This is the outer side member of the right-hand track frame on a 425 kg crawler that works in sludge. Measure x outward from the track's middle plane, y rearward, z up from the floor.

- It forms a box with a flat inner web, whose outer face is at x = -50 and whose top is at z = 250. The inside is 90 mm wide.
- Three roller axles bolt to it with M10 at y = 395, 600 and 805, z = 90.
- An end plate closes it at y = 838.
- The idler, 140 mm in radius, turns at y = 80, z = 178 and must draw back 44 mm to change the track. In work it recoils by up to 20 mm. The belt's inner edge passes it at radius 150, but its thick middle band, out to 46 mm either side of the middle plane, at 140.
- Guide horns on the lower run reach up to z = 56.
- A spanner must reach the M16 tensioner nuts at y = 520, z = 178. Their cover has two M8 screws 140 mm apart.
- The tensioner pushes back with up to 10.5 kN.
- 60 a year, no press tools.

The box needs an outer wall and a roof, so I make both from one 5 mm S235 blank, laser-cut with all its holes and bent once. That saves a long weld. Even beside the spanner's opening, wall and roof have about 1,070 mm² of section, so 10.5 kN along them is only about 10 MPa.

The roof starts at y = 245. At its underside, 72 mm above the axle, the idler reaches 120 mm back, and 80 + 120 + 44 = 244. Ahead of that the wall stands alone and runs on to y = -35, past the idler's axle. Its lower front corner has a 110 mm radius; left square, it would stand 163 mm from the axle and cut into the belt at 150. A 90 mm radius would clear the belt at rest, but at full recoil, with the axle at y = 100, it would reach 142 mm from the axle. That is 2 mm into the thick band, which overlaps the wall's inner 1 mm. With 110 mm the corner reaches only 136 mm, 4 mm short of the band. The web's corner needs the same 110 mm, which I ask of its designer.

The lower edge is at z = 62, 6 mm above the horns. A 110 × 70 mm opening lets the spanner in, with 9 mm holes either side for the cover.

The part in CadQuery (millimetres):

```python
"""Right beam. Here x runs inward, opposite to the text above: the outer wall lies at x = -45 to -50. y and z are the same."""

import cadquery as cq

CLEAR = {3: 3.4, 4: 4.5, 5: 5.5, 6: 6.6, 8: 9, 10: 11, 12: 13.5, 16: 17.5, 20: 20.5, 22: 22.5, 36: 36.5}
WHEEL_R = 140
TRACK_R = 160
LUG_H = 18
WHEEL_Z = TRACK_R + LUG_H
ROLLER_D = 104
ROLLER_YS = (395, 600, 805)
ROLLER_Z = WHEEL_Z - WHEEL_R + ROLLER_D / 2
BEAM_W, BEAM_T, BEAM_BEND = 100, 5, 6
BEAM_LOW, BEAM_TOP, BEAM_NOSE_TOP = 62, 255, 238
BEAM_NOSE, BEAM_ROOF_Y, BEAM_END = -35, 245, 838
HATCH_Y, HATCH_SCREWS = 520, 140


def beam_side(top):
    near = cq.selectors.NearestToPointSelector
    return (
        cq.Workplane("YZ")
        .polyline([(BEAM_NOSE, BEAM_LOW), (BEAM_END, BEAM_LOW), (BEAM_END, top), (BEAM_ROOF_Y, top),
                   (BEAM_ROOF_Y, BEAM_NOSE_TOP), (BEAM_NOSE, BEAM_NOSE_TOP)])
        .close()
        .extrude(BEAM_W, both=True)
        .edges(near((0, BEAM_NOSE, BEAM_LOW))).fillet(110)
        .edges(near((0, BEAM_ROOF_Y, BEAM_NOSE_TOP))).fillet(4)
        .edges(near((0, BEAM_NOSE, BEAM_NOSE_TOP))).fillet(65)
    )


def make_right_beam():
    near = cq.selectors.NearestToPointSelector
    wall, inner = -BEAM_W / 2, -BEAM_W / 2 + BEAM_T
    sheet = (
        cq.Workplane("XZ")
        .polyline([(wall, BEAM_LOW), (wall, BEAM_TOP), (BEAM_W / 2, BEAM_TOP),
                   (BEAM_W / 2, BEAM_TOP - BEAM_T), (inner, BEAM_TOP - BEAM_T), (inner, BEAM_LOW)])
        .close()
        .extrude(BEAM_END, both=True)
        .edges(near((inner, 0, BEAM_TOP - BEAM_T))).fillet(BEAM_BEND)
        .edges(near((wall, 0, BEAM_TOP))).fillet(BEAM_T + BEAM_BEND)
    )
    rollers = (
        cq.Workplane("YZ")
        .pushPoints([(y, ROLLER_Z) for y in ROLLER_YS])
        .circle(CLEAR[10] / 2)
        .extrude(-BEAM_W)
    )
    hatch_plane = cq.Workplane("YZ", origin=(0, HATCH_Y, WHEEL_Z))
    # a spanner reaches the tensioner here
    hatch = hatch_plane.rect(110, 70).extrude(-BEAM_W).edges("|X").fillet(10)
    screws = (
        hatch_plane
        .pushPoints([(-HATCH_SCREWS / 2, 0), (HATCH_SCREWS / 2, 0)])
        .circle(CLEAR[8] / 2)
        .extrude(-BEAM_W)
    )
    return sheet.intersect(beam_side(BEAM_TOP + 1)).cut(rollers).cut(hatch).cut(screws)


result = make_right_beam()
```
